The forearm carries a robot's wrist, with its drive inside. Castings can't be aged here; we make 1,000 a year.

Datum: roll axis x, y left, z up.
- Rear: a spindle's face at x = 200, its 80 mm end standing 4 mm proud, with eight M8 screws on a 62 circle. Harness and air hose come through its 44 mm bore; the hose leaves on the left near x = 415.
- Wrist axis at x = 860, along y. On the right, a 90 × 13 mm roller bearing from y = -49. On the left, a separate bearing plate seats at y = 40, with dowels at x 738, z ±35.
- Gears in oil at x = 681, 731, 789 and 860, from y = -66 to -91. Their cover seats at y = -82.
- A gearbox, 80 wide, sits behind the first gear, with a 60 mm square motor reaching back to x = 464.

The wrist sweeps a 95 mm radius. The elbow drives with 1,450 N m at peak.

The drive splits the forearm into two rooms: gears in oil on the right, motor and cables on the left. Both are open to the side, so each can be fitted and closed by a cover. A sand casting in A356 with two cores gives that shape; 1,000 a year doesn't pay for a die with such cores.

Behind the rooms it is a tube, 114 across with 7 mm walls, thicker on the left. The full 1,450 N m on its 63 cm³ section modulus gives 23 MPa, modest for the alloy as cast.

Only the right cheek is cast on. With the left side open, the wrist goes in sideways and the bearing plate closes the fork. The cheek holds the bearing in a bored seat, and a 25 mm web behind the gears carries the gearbox and the idlers' pins.

A 14 mm bulkhead at x = 446 parts the hose's open way from the motor room. A notch in it takes a cable seal. The fork begins at x = 748, which clears the wrist's sweep by 17 mm.

The part in build123d (millimetres):

```python
"""Forearm."""

import math
from functools import cache
from typing import NamedTuple
from build123d import *

FOREARM = 860
CENTRE = (0, 0)
J5_AXIS = (FOREARM, 0)
STOCK = 3  # on the machined faces of castings
LEAD_IN = 0.5
PLAY = 0.03
K5 = 0.01
SHIM = 0.5
WAYS = {"+X": (1, 0, 0), "-X": (-1, 0, 0), "+Y": (0, 1, 0), "-Y": (0, -1, 0), "+Z": (0, 0, 1), "-Z": (0, 0, -1)}


def point(axis, level, spot=CENTRE):
    """The point at a level along an axis; spot holds its other two coordinates."""
    xyz = list(spot[:2])
    xyz.insert("XYZ".index(axis[-1]), level)
    return Vector(*xyz)


def seat(side, level, spot=CENTRE):
    """A place on a face that looks toward side, with its Z pointing out of that face."""
    return Plane(point(side, level, spot), (0, 1, 0) if side[1] == "X" else (1, 0, 0), WAYS[side]).location


def seats(side, level, spots):
    return [seat(side, level, spot) for spot in spots]


def polar(radius, angle, about=CENTRE):
    return about[0] + radius * math.cos(math.radians(angle)), about[1] + radius * math.sin(math.radians(angle))


def bolt_circle(d, count, start=0.0, about=CENTRE):
    return [polar(d / 2, start + 360 * k / count, about) for k in range(count)]


def both_sides(spots):
    return [(u, way * v) for u, v in spots for way in (1, -1)]


def oblong(u0, u1, v0, v1, r=0):
    return [(u0, v0, r), (u1, v0, r), (u1, v1, r), (u0, v1, r)]


def corner_ways(corners):
    """Each corner (u, v, radius) with the directions to the one before and the one after."""
    spots = [Vector(*c[:2]) for c in corners]
    for k, at in enumerate(spots):
        yield at, corners[k][2], (spots[k - 1] - at).normalized(), (spots[(k + 1) % len(spots)] - at).normalized()


def inset(corners, by):
    """A counter-clockwise outline moved inward."""
    moved = []
    for at, r, back, on in corner_ways(corners):
        a, b = Vector(back.Y, -back.X), Vector(-on.Y, on.X)
        to = at + (a + b) * (by / (1 + a.dot(b)))
        moved.append((to.X, to.Y, r and max(r - by * math.copysign(1, on.cross(back).Z), 1)))
    return moved


def outline(axis, level, corners):
    """A sketch across an axis: a polygon of (u, v, radius) corners."""
    arcs = []
    for at, r, back, on in corner_ways(corners):
        half = math.acos(max(back.dot(on), -1)) / 2
        arc = [at + back * (r / math.tan(half)), at + (back + on).normalized() * (r / math.sin(half) - r), at + on * (r / math.tan(half))] if r else [at]
        arcs.append([point(axis, level, (p.X, p.Y)) for p in arc])
    edges = []
    for arc, following in zip(arcs, arcs[1:] + arcs[:1]):
        edges += [Edge.make_three_point_arc(*arc)] if len(arc) == 3 else []
        edges.append(Edge.make_line(arc[-1], following[0]))
    return Face(Wire(edges))


def lofted(axis, *sections):
    """A ruled loft through (level, corners) sections; a third number rounds the edge at that level."""
    solid = Solid.make_loft([outline(axis, s[0], s[1]).outer_wire() for s in sections], ruled=True)
    index = "XYZ".index(axis)
    for level, _, radius in (s for s in sections if len(s) == 3):
        solid = solid.fillet(radius, [e for e in solid.edges() if all(abs(tuple(e @ t)[index] - level) < 1e-4 for t in (0, 0.5, 1))])
    return solid


def flowing(axis, rows, section, count):
    """A smooth loft through even sections, on curves that pass through the rows and never overshoot them."""
    rates = [[(v - u) / (b[0] - a[0]) for u, v in zip(a, b)] for a, b in zip(rows, rows[1:])]
    slopes = [rates[0], *([2 * p * q / (p + q) if p * q > 0 else 0 for p, q in zip(a, b)] for a, b in zip(rates, rates[1:])), rates[-1]]
    wires = []
    for step in range(count + 1):
        level = rows[0][0] + (rows[-1][0] - rows[0][0]) * step / count
        k = max(i for i in range(len(rows) - 1) if rows[i][0] <= level)
        span = rows[k + 1][0] - rows[k][0]
        t = (level - rows[k][0]) / span
        sizes = [(1 - t) ** 2 * ((1 + 2 * t) * a + t * span * p) + t * t * ((3 - 2 * t) * b + (t - 1) * span * q) for a, b, p, q in zip(rows[k], rows[k + 1], slopes[k], slopes[k + 1])]
        wires.append(outline(axis, level, section(*sizes[1:])).outer_wire())
    return Solid.make_loft(wires)


def half_section(profile):
    """The sketch of a round piece, from (diameter, z) or (diameter, z, radius) corners."""
    return outline("Y", 0, [(p[0] / 2, p[1], p[2] if len(p) == 3 else 0) for p in profile])


def drum(axis, spot, *profile):
    """A solid of revolution about an axis through spot, from (diameter, level[, radius]) corners."""
    return seat("+" + axis, 0, spot) * Solid.revolve(half_section([(0, profile[0][1]), *profile, (0, profile[-1][1])]), 360, Axis.Z)


def prism(axis, start, end, corners):
    return Solid.extrude(outline(axis, start, corners), point(axis, end - start))


def gabled(u0, u1, half, r0=0, r1=0, lean=0.025):
    """A section that is widest at v = 0, where its mould parts."""
    return [(u0, 0, 0), (u0 + lean * half, -half, r0), (u1 - lean * half, -half, r1), (u1, 0, 0), (u1 - lean * half, half, r1), (u0 + lean * half, half, r0)]


PITCH = {3: 0.5, 4: 0.7, 5: 0.8, 6: 1, 8: 1.25, 10: 1.5, 12: 1.75, 20: 2.5}
CLEARANCE = {3: 3.3, 4: 4.5, 5: 5.5, 6: 6.6, 8: 9, 10: 11, 12: 13.5}
COUNTERBORE = {3: 6.5, 4: 8, 5: 9.5, 6: 11, 8: 15, 10: 18, 12: 20}
DRILL_POINT = 140
RAMP = 30  # degrees, of the lead-in for an O-ring that goes in unseen
FIT, SEAL = "H7", "H8"
LEAD_INS = {FIT: LEAD_IN, SEAL: 1}  # a seal's bore is to DIN 3760
MARK_DEEP = 0.8


class Holes(NamedTuple):
    """Like holes, one at each place. steps: (diameter, depth[, FIT or SEAL]) from the mouth inward; kind says how the last step is cut."""
    kind: str
    places: list
    steps: tuple
    pitch: float = 0

    def within(self, place):
        return self._replace(places=[place.inverse() * p for p in self.places])

    @property
    def tap_drill(self):
        d, depth = self.steps[-1]
        return round((d - self.pitch) * 20) / 20, depth + 3 * self.pitch

    def solids(self):
        if self.kind == "spigot":
            (d, depth), (outer, _) = self.steps
            profile = [(d - 2 * LEAD_IN, 0), (outer, 0), (outer, -depth), (d, -depth), (d, -LEAD_IN)]
        elif self.kind == "ramp":
            (d, depth), = self.steps
            profile = [(0, 0), (d + 2 * depth * math.tan(math.radians(RAMP)), 0), (d, -depth), (0, -depth)]
        else:
            profile, top = [(0, 0)], 0
            for d, depth, *fit in (*self.steps, *([self.tap_drill] if self.kind == "tap" else [])):
                profile += [*([(d + 2 * LEAD_INS[fit[0]], -top), (d, -top - LEAD_INS[fit[0]])] if fit else [(d, -top)]), (d, -depth)]
                top = depth
            profile.append((0, -top - (self.kind not in ("bore", "skim")) * d / 2 / math.tan(math.radians(DRILL_POINT / 2))))
        tool = Solid.revolve(half_section(profile), 360, Axis.Z)
        return [place * tool for place in self.places]

    def threads(self):
        d, depth = self.steps[-1]
        return [{"male": False, "d": d, "pitch": self.pitch, "from": list(p.position), "to": list((p * Pos(0, 0, -depth)).position)} for p in self.places]


class Milled(NamedTuple):
    """A face or a pocket's floor at a level, cleared to a height above it."""
    side: str
    level: float
    corners: list
    height: float = 3 * STOCK

    def solids(self):
        return [prism(self.side[1], self.level, self.level + self.height * sum(WAYS[self.side]), self.corners)]


class Scribed(NamedTuple):
    """A zero mark: a V groove between two spots on a face. A pair across each joint lines up where its angle is 0."""
    side: str
    level: float
    start: tuple
    end: tuple

    def solids(self):
        a, b = (point(self.side, self.level, spot) for spot in (self.start, self.end))
        return [Plane(a, b - a, WAYS[self.side]).location * prism("X", 0, (b - a).length, [(0, -MARK_DEEP, 0), (MARK_DEEP + 1, 1, 0), (-MARK_DEEP - 1, 1, 0)])]


def drilled(places, *steps):
    return Holes("drill", places, steps)


def bored(places, *steps):
    return Holes("bore", places, steps)


def reamed(places, d, depth):
    return Holes("ream", places, ((d, depth),))


def tapped(places, *steps, pitch=0):
    return Holes("tap", places, steps, pitch or PITCH[steps[-1][0]])


def raised(places, by):
    return [p * Pos(0, 0, by) for p in places]


class Screws(NamedTuple):
    """Screws whose heads bear at places and pass through grip before their thread bites."""
    size: int
    length: int
    places: list
    grip: float
    sunk: float = 0
    standard: str = "ISO4762"
    lock: str = "thread lock"

    def clear(self, through=0):
        steps = [(COUNTERBORE[self.size], self.sunk)] * bool(self.sunk) + [(CLEARANCE[self.size], self.sunk + (through or self.grip) + 1)]
        return drilled(raised(self.places, self.sunk), *steps)

    def nut_hole(self, sheet=2):
        return drilled(raised(self.places, -self.grip), (CLEARANCE[self.size], sheet + 1))

    def nuts(self, sheet=2):
        return [place * Rot(180, 0, 0) for place in raised(self.places, -self.grip - sheet)]

    def thread(self, deeper=0):
        return tapped(raised(self.places, 0.5 - self.grip), (self.size, 0.5 + self.length - self.grip + math.ceil(2 * PITCH[self.size]) + deeper))


def machine(cuts):
    """Takes the features out of the piece that is being built."""
    for cut in cuts:
        add(cut.solids(), mode=Mode.SUBTRACT)


BACKLASH = 0.1


class Teeth(NamedTuple):
    module: float
    count: int
    start: float
    end: float

    @property
    def tip(self):
        return self.module * (self.count + 2)

    def centres(self, mate):
        return self.module * (self.count + mate.count) / 2

    def phase(self, at, mate, mate_at, mate_phase):
        """The angle at which this gear meshes with its mate."""
        toward = math.degrees(math.atan2(at[1] - mate_at[1], at[0] - mate_at[0]))
        return (toward + 180 - (180 - (toward - mate_phase) * mate.count) / self.count) % (360 / self.count)

    def gaps(self):
        """What a 20 degree hob takes away; a tooth stands on +X."""
        pitch, pressure = self.module * self.count / 2, math.radians(20)
        base, root, over = pitch * math.cos(pressure), pitch - 1.25 * self.module, pitch + 1.2 * self.module
        low, flank = max(base, root), []
        for r in (low + (over - low) * t for t in (0, 0.1, 0.3, 0.6, 1)):
            roll = math.acos(base / r)
            flank.append((r, math.degrees((math.pi / 2 + BACKLASH / 2 / self.module) / self.count + math.tan(roll) - roll - math.tan(pressure) + pressure)))
        left, right = ([Vector(*polar(r, way * angle), self.start) for r, angle in flank] for way in (1, -1))
        floor = [Vector(*polar(root, way * 0.7 * flank[0][1]), self.start) for way in (1, -1)] if base > root else []
        chain = [left[0], *floor, right[0]]
        edges = [Edge.make_spline(left), Edge.make_spline(right), Edge.make_line(left[-1], right[-1]), *(Edge.make_line(a, b) for a, b in zip(chain, chain[1:]))]
        gap = Solid.extrude(Face(Wire(edges)), (0, 0, self.end - self.start))
        return [Rot(0, 0, 360 * (k + 0.5) / self.count) * gap for k in range(self.count)]


FOREARM_X = 200
SPINDLE_END = 204
SPINDLE_D = 80 + K5
SPINDLE_BORE = 44
SPINDLE_CAP_X = 85
SPINDLE_SPOTS = bolt_circle(62, 8, 22.5)
SPINDLE_SCREWS = Screws(8, 140, seats("-X", SPINDLE_CAP_X, SPINDLE_SPOTS), SPINDLE_END - SPINDLE_CAP_X)
GEAR_SIDE, GEAR_FLOOR, GEAR_SPACE, FORK_IN, MOTOR_SIDE = -82, -66, 25, -41, 50
J5_TEETH, IDLER_TEETH, J5_WHEEL_TEETH = Teeth(2.5, 17, 1.2, 23.8), Teeth(2.5, 23, 1.1, 23.9), Teeth(2.5, 34, 1.2, 23.8)  # from the gear room's floor
THROW = 0.2
IDLER_X = [FOREARM - J5_WHEEL_TEETH.centres(IDLER_TEETH) - k * IDLER_TEETH.centres(IDLER_TEETH) for k in (0, 1)]
HYPOID_SPOT = (IDLER_X[1] - IDLER_TEETH.centres(J5_TEETH), 0)
PIN_SPOTS, BUSH_SPOT = [(x, -THROW) for x in IDLER_X], (HYPOID_SPOT[0], -THROW)
PINS_AT = seats("-Y", GEAR_FLOOR, PIN_SPOTS)
HYPOID_SCREWS = Screws(8, 30, seats("-Y", FORK_IN - 15, both_sides([(HYPOID_SPOT[0] + x, 33) for x in (-29, 29)])), 15, FORK_IN - 15 - GEAR_FLOOR)
BUSH_D = 58
BUSH_RIM = 64
PIN_SEAT = 20
PIN_SUNK = 8
PIN_END = GEAR_SPACE + PIN_SUNK - 1
PIN_SCREWS = Screws(5, 40, raised(PINS_AT, PIN_END - 8), PIN_END - 8 + PIN_SUNK, 8)
J5_BEARING = (60, 90, 13)
J5_BEARING_Y = -49
J5_SUPPORT_Y = 40
J5_SHOULDER = -40
RETAINER_D = 112
J5_SEAT_FLOOR, J5_NIP = J5_BEARING_Y - J5_BEARING[2] - SHIM, 0.05  # seat, spigot and outer ring are measured, and the shim under the ring is chosen for this nip within 0.02
RETAINER_SCREWS = Screws(4, 12, seats("+Y", J5_SHOULDER - 4, bolt_circle(100, 12, 15, J5_AXIS)), 3 + J5_NIP, 4)
FORK_X, NOSE_X, GEAR_COVER_Y, MOTOR_COVER_Y, TIE_BOSS_Y, ROOM_END = 748, 925, -102, 68, -11, 724
BULKHEAD = (446, 460)
CABLE_SEAL_SPOT = (24, 17)
SEAL_NOTCH = oblong(CABLE_SEAL_SPOT[0] - 12, MOTOR_SIDE, CABLE_SEAL_SPOT[1] - 10, CABLE_SEAL_SPOT[1] + 10)  # y, z
FOREARM_ROWS = [(FOREARM_X - 4, -57, 57, 56, 53, 53), (235, -57, 57, 56, 52, 50), (330, -56, 55, 55, 48, 10), (425, -57, 55, 55, 42, 8),
                (535, -87, 55, 59, 8, 8), (620, -87, 55, 59, 7, 8), (NOSE_X + 5, -87, 55, 59, 7, 8)]
GEAR_POCKET = [(560, -47, 20), (FOREARM + 47, -47, 46.5), (FOREARM + 47, 47, 46.5), (560, 47, 20)]
LID_SPOTS, COVER_BOSS_SPOTS = (both_sides([(x, 27) for x in row]) for row in ((793, 856), (730,)))
GEAR_COVER_DOWELS = [(551, 0), (916, 0)]
GEAR_COVER_SCREWS = Screws(5, 16, seats("-Y", GEAR_SIDE - 6, both_sides([(534, 28), (548, 51), *((584 + 61 * k, 52.5) for k in range(5)), (886, 52), (914, 28)])), 6, GEAR_SIDE - GEAR_COVER_Y - 6)
MOTOR_COVER_SCREWS = Screws(5, 16, seats("+Y", MOTOR_SIDE + 6, both_sides([(462, 50), *((514 + 74 * k, 50) for k in range(4))])), 6, 1)
COVER_BOSS_SCREWS = Screws(5, 35, seats("+Y", MOTOR_SIDE + 14, COVER_BOSS_SPOTS), MOTOR_SIDE + 14 - J5_SUPPORT_Y, MOTOR_COVER_Y - MOTOR_SIDE - 14)
HOSE_PLATE_SCREWS = Screws(5, 10, seats("+Y", MOTOR_SIDE + 2, both_sides([(324, 41), (386, 41), (446, 41)])), 2)
INNER_PLATE_SCREWS = Screws(6, 20, seats("+Y", J5_SUPPORT_Y + 4, [(737, z) for z in (-14, 0, 14)]), 4, MOTOR_SIDE - J5_SUPPORT_Y - 4)
INNER_PLATE_DOWELS = both_sides([(738, 35)])
TIE_PLATE_SCREWS = Screws(5, 12, seats("+Y", TIE_BOSS_Y + 2, [(390, -16), (390, 16)]), 2)
FOREARM_CUTS = [
    Milled("-Y", GEAR_SIDE, oblong(480, 950, -75, 75)),
    Milled("-Y", GEAR_FLOOR, GEAR_POCKET, GEAR_FLOOR - GEAR_SIDE),
    bored(PINS_AT, (PIN_SEAT, PIN_SUNK, FIT)),
    PIN_SCREWS.thread(),
    bored([seat("-Y", GEAR_FLOOR, BUSH_SPOT)], (BUSH_D, 30, FIT)),
    tapped(seats("-Y", GEAR_SIDE, both_sides([(517, 32)])), (5, 10)),  # for the user's hose clips
    HYPOID_SCREWS.clear(),
    GEAR_COVER_SCREWS.thread(),
    reamed(seats("-Y", GEAR_SIDE, GEAR_COVER_DOWELS), 6, 11.5),
    Milled("+Y", MOTOR_SIDE, oblong(313, 800, -100, 100)),
    Milled("+Y", FORK_IN, oblong(FORK_X + 12, 950, -80, 80), 7),
    Milled("+Y", FORK_IN, oblong(HYPOID_SPOT[0] - 44, ROOM_END - 1, -42, 42, 11), 5),
    bored([seat("+Y", FORK_IN, BUSH_SPOT)], (BUSH_RIM + 1, 3)),
    bored([seat("+Y", FORK_IN, J5_AXIS)], (RETAINER_D + 0.5, 6 + J5_NIP), (J5_BEARING[1], FORK_IN - J5_SEAT_FLOOR, FIT), (82, 26)),
    RETAINER_SCREWS.thread(),
    Milled("+Y", J5_SUPPORT_Y, oblong(ROOM_END - 12, FORK_X + 24, -44.2, 44.2, 11), 10),
    reamed(seats("+Y", J5_SUPPORT_Y, INNER_PLATE_DOWELS), 8, 15),
    INNER_PLATE_SCREWS.thread(),
    Milled("+Y", SEAL_NOTCH[0][0], oblong(BULKHEAD[0] - 10, BULKHEAD[1] + 10, SEAL_NOTCH[0][1], SEAL_NOTCH[2][1], 8.5), MOTOR_SIDE - SEAL_NOTCH[0][0]),
    Milled("+Y", TIE_BOSS_Y, oblong(370, 410, -31, 31, 11), 5),
    MOTOR_COVER_SCREWS.thread(),
    COVER_BOSS_SCREWS.thread(4),
    HOSE_PLATE_SCREWS.thread(8),
    TIE_PLATE_SCREWS.thread(1),
    Milled("-X", FOREARM_X, oblong(-70, 70, -70, 70)),
    bored([seat("-X", FOREARM_X)], (SPINDLE_D + PLAY, SPINDLE_END - FOREARM_X, FIT)),
    SPINDLE_SCREWS.thread(3),
    Scribed("-X", FOREARM_X, (0, 50), (0, 60)),
]


@cache
def forearm_form():
    fork = oblong(FORK_X, 1000, FORK_IN + STOCK + 1.5, 100, 10)
    with BuildPart() as form:
        add(flowing("X", FOREARM_ROWS, gabled, 30))
        add(lofted("Z", (-70, inset(fork, -1.5)), (0, fork), (70, inset(fork, -1.5))), mode=Mode.SUBTRACT)
        add(prism("Y", -100, 100, [(FOREARM_X - 3.8, 0, 0), (FOREARM_X - 2.4, -70, 0), (NOSE_X - 42, -70, 0), (NOSE_X, -28, 20), (NOSE_X + 0.6, 0, 0), (NOSE_X, 28, 20), (NOSE_X - 42, 70, 0),
                                   (FOREARM_X - 2.4, 70, 0)]), mode=Mode.INTERSECT)
    return form.part


def forearm_cores():
    rows = [(228, -50, 47, 49, 45, 44), (330, -49, 39, 48, 42, 12), (470, -52, 37, 49, 30, 8), (550, -38, 36, 50, 8, 8), (ROOM_END, -38, 36, 50, 8, 8)]
    with BuildPart() as core:
        add(flowing("X", rows, gabled, 16))
        add(drum("X", CENTRE, (SPINDLE_BORE, FOREARM_X - 12), (SPINDLE_BORE, 240)))
        add(prism("Y", 10, 62, oblong(333, BULKHEAD[1], -33, 33, 10)))
        add(prism("Y", 10, 62, oblong(BULKHEAD[0] + 1, ROOM_END - 0.5, -44, 44, 4)))
        add(prism("X", *BULKHEAD, oblong(-70, 56, -70, 70)), mode=Mode.SUBTRACT)
        add(prism("Y", -60, TIE_BOSS_Y + STOCK, oblong(382, 398, -24, 24, 7)), mode=Mode.SUBTRACT)
    return [core.part, prism("Y", -95, GEAR_FLOOR - 2, inset(GEAR_POCKET, 2))]


with BuildPart() as forearm:
    add(forearm_form())
    add(forearm_cores(), mode=Mode.SUBTRACT)
    machine(FOREARM_CUTS)

result = forearm.part
```
